Each front wheel of a small tractor throws soil and slush at the deck and lamps. The curved cover over the tyre has to stop it.

Sizes count from the wheel's axis and outward from the hull's side.

- The tyre has a radius of 350 mm and covers 58 to 324 mm from the hull.
- Keep at least 35 mm from the tyre everywhere, so that packed mud doesn't rub.
- A bolting flange on the hull side and a 30 mm wide stiff lip outside are made to follow this piece's curve and are welded to it. With the lip, nothing may pass 370 mm from the hull.
- Fore and aft, stay within 430 mm of the axis.
- No one stands on it. It bears its own weight, thrown soil and shaking.
- Wet soil, snow, salt. 200 a year.

Thrown dirt needs cover more than strength, and the piece hangs out from the hull, so weight matters. In 3.04 mm 5052 aluminium it weighs about 3.2 kg, where steel would weigh 9. This alloy also rolls and welds well and stands up to salt.

A flat blank of 335 x 1,155 mm is laser-cut and rolled to one radius, 388 mm outside, over 160 degrees. The last 38 mm at each end stay straight. One radius needs no shaped tool.

The curve's centre sits 30 mm above the wheel's axis. That gives 65 mm over the top of the tyre, where mud is carried round, and 40 mm at the ends, while the arch reaches only 389 mm fore and aft.

The width of 335 mm runs from the hull to 11 mm past the tyre. With the lip it ends at 365 mm. The arch has no holes, since the flange takes the screws.

The part in CadQuery (millimetres):

```python
"""Front arch.

The origin is the curve's centre, 30 above the wheel's axis, and midway across the width, 167.5 out from the hull's side; y runs across, z up.
"""

from math import cos, radians, sin
import cadquery as cq

GA11 = 3.04
HULL_HALF = 420
FENDER_R = 388
FENDER_OUT = 785
FENDER_FROM = 10
FENDER_END = 38
LIP_WIDE = 30
ARCH_WIDE = FENDER_OUT - LIP_WIDE - HULL_HALF


def run_point(radius, angle, along=0):
    """The (x, z) point at a radius and angle, moved along the tangent there."""
    a = radians(angle)
    return (radius * cos(a) - along * sin(a), radius * sin(a) + along * cos(a))


def fender_run(inner, outer, width, last, tail):
    """Carries a strip over the wheel, up to the last angle, with a straight end at both sides."""
    middle = (FENDER_FROM + last) / 2
    return (
        cq.Workplane("XZ")
        .moveTo(*run_point(outer, FENDER_FROM, -FENDER_END))
        .lineTo(*run_point(outer, FENDER_FROM))
        .threePointArc(run_point(outer, middle), run_point(outer, last))
        .lineTo(*run_point(outer, last, tail))
        .lineTo(*run_point(inner, last, tail))
        .lineTo(*run_point(inner, last))
        .threePointArc(run_point(inner, middle), run_point(inner, FENDER_FROM))
        .lineTo(*run_point(inner, FENDER_FROM, -FENDER_END))
        .close()
        .extrude(width / 2, both=True)
    )


FRONT_RUN = (180 - FENDER_FROM, FENDER_END)

result = fender_run(FENDER_R - GA11, FENDER_R, ARCH_WIDE, *FRONT_RUN)
```
